The lift-off hood of a battery vehicle consists of a wrapper sheet and two side walls; this is the right one, 200 a year. The wrapper ends against the wall's inner face, and its outside runs 942 mm from rear to front and 493 mm high, with bends of 36 mm radius at the upper rear and 190 mm at the upper front. The hood stands on rubber pads 25 mm across with 16 mm pegs, 50 mm in from the wall's outer face, 237 and 807 mm from the rear, level with its lower edge. Inside the hood a drive wheel rises 18 mm above that edge, 50 to 164 mm from the rear and 16 to 66 mm in from the wall's outer face. A snap-in recessed handle needs an opening of 148 x 50 mm in thin sheet, and takes half of the hood's 21 kg.

Two people lift this hood off for servicing, so it should be light, and the handle's barbs ask for thin sheet anyway. I use 1.21 mm DC01, which bends cleanly and can be welded and ground flush along the wrapper.

The laser cuts the outline to the wrapper's profile. The lower edge is bent in as a 64 mm foot, which stiffens the long free edge and reaches the pads. It stops short of both ends, with a small relief at each, so that the bend doesn't tear into the flat wall. At the rear it starts only after 202 mm, which leaves 38 mm to the drive wheel at the foot's height, and 25 mm to the wheel's tread just below.

Two 17 mm holes in the foot drop over the pegs with 0.5 mm of play all round. The handle's opening lies near mid-length and high up, 430 mm above the foot, so the hood hangs almost level and below the hands. Grey powder coat finishes it.

The part in build123d (millimetres):

```python
"""Right hood side, drawn where it sits on the vehicle: x runs forward from the drive axle, y to the left from the middle, z up from the floor.

The hood's rear is at x = -107, the wall's outer face at y = -358 and its lower edge at z = 182.
"""

from build123d import *

RIGHT, LEFT = SIDES = (-1, 1)
HOOD_T, COVER_T, LID_T, UPPER_T, SHEET_T, TRAY_T = 1.21, 1.52, 1.9, 2.28, 2.66, 3.42  # sheet gauges
TABLE_T = 4.76
PLATE_T = 6.35
BEND_R = {HOOD_T: 1.3, COVER_T: 1.6, LID_T: 1.9, UPPER_T: 2.28, SHEET_T: 2.66, TRAY_T: 4, TABLE_T: 5.6, PLATE_T: 10}  # inside radii
HOOD_REAR, HOOD_FRONT, HOOD_Y, HOOD_Z, HOOD_TOP, HOOD_REAR_R, HOOD_FRONT_R = -107, 835, 358, 182, 675, 36, 190
HOOD_FLANGE, HOOD_FLANGE_X, HOOD_PADS, HOOD_PEG_D = 64, (95, 780), [(x, 308) for x in (130, 700)], 16
HANDLE_X = 372
HANDLE_Z = 612
HANDLE_CUTOUT = (148, 50)
STRIP_Z = 277


def at_x(x):
    """Sketch in (y, z); grows toward +x."""
    return Plane.YZ.offset(x)


def at_y(y):
    """Sketch in (x, z); grows toward -y."""
    return Plane.XZ.offset(-y)


def at_z(z):
    """Sketch in (x, y); grows toward +z."""
    return Plane.XY.offset(z)


def span(u0, u1, v0, v1, radius=0, mode=Mode.ADD):
    """A rectangle between these limits."""
    with Locations(((u0 + u1) / 2, (v0 + v1) / 2)):
        if radius:
            RectangleRounded(abs(u1 - u0), abs(v1 - v0), radius, mode=mode)
        else:
            Rectangle(abs(u1 - u0), abs(v1 - v0), mode=mode)


def outline(points, radius=0, plane=Plane.XY):
    with BuildSketch(plane) as sketch:
        with BuildLine():
            if radius:
                FilletPolyline(*points, radius=radius, close=True)
            else:
                Polyline(*points, close=True)
        make_face()
    return sketch.sketch


def boss(plane, d, points, length, mode=Mode.ADD):
    """Round bosses that grow from the plane."""
    with BuildSketch(plane) as sketch:
        with Locations(*points):
            Circle(d / 2)
    extrude(sketch.sketch, length, dir=plane.z_dir, mode=mode)


def drill(plane, d, points, depth):
    boss(plane, d, points, depth, Mode.SUBTRACT)


def window(plane, limits, radius, depth):
    with BuildSketch(plane) as sketch:
        span(*limits, radius)
    extrude(sketch.sketch, depth, dir=plane.z_dir, mode=Mode.SUBTRACT)


def fold(plane, points, t, length, radii=None, mode=Mode.ADD):
    """Bent sheet: one face runs through the points, the metal lies to its left, and it grows from the plane."""
    near = [Vector(p) for p in points]
    ways = [(b - a).normalized() for a, b in zip(near, near[1:])]
    lefts = [Vector(-way.Y, way.X) for way in ways]
    far = [p + (a + b) * (t / (1 + a.dot(b))) for p, a, b in zip(near, lefts[:1] + lefts, lefts + lefts[-1:])]
    outer = [a.cross(b).Z > 0 for a, b in zip(ways, ways[1:])]
    radii = radii or [BEND_R[t]] * len(outer)
    with BuildSketch(plane) as section:
        with BuildLine():
            FilletPolyline(*near, radius=[r + t * out for r, out in zip(radii, outer)])
            FilletPolyline(*far, radius=[r + t * (not out) for r, out in zip(radii, outer)])
            Line(near[0], far[0])
            Line(near[-1], far[-1])
        make_face()
    extrude(section.sketch, length, dir=plane.z_dir, mode=mode)


def handed(side):
    """Pieces are drawn for the left side and mirrored for the right."""
    if side == RIGHT:
        mirror(about=Plane.XZ, mode=Mode.REPLACE)


HOOD_PROFILE = [(HOOD_FRONT, HOOD_Z), (HOOD_FRONT, HOOD_TOP), (HOOD_REAR, HOOD_TOP), (HOOD_REAR, HOOD_Z)]
side = RIGHT

(start, end), relief, (w, h) = HOOD_FLANGE_X, 2, HANDLE_CUTOUT
with BuildPart() as panel:
    extrude(outline(HOOD_PROFILE, [0, HOOD_FRONT_R, HOOD_REAR_R, 0], at_y(HOOD_Y)), HOOD_T, dir=(0, -1, 0))
    window(at_y(HOOD_Y), (start - relief, end + relief, HOOD_Z - 2, HOOD_Z + 4), 0.8, HOOD_T)
    fold(at_x(start), [(HOOD_Y - HOOD_FLANGE, HOOD_Z), (HOOD_Y, HOOD_Z), (HOOD_Y, STRIP_Z)], HOOD_T, end - start)
    window(at_y(HOOD_Y), (HANDLE_X - w / 2, HANDLE_X + w / 2, HANDLE_Z - h / 2, HANDLE_Z + h / 2), 5, HOOD_T)
    drill(at_z(HOOD_Z), HOOD_PEG_D + 1, HOOD_PADS, HOOD_T)
    handed(side)

result = panel.part
```
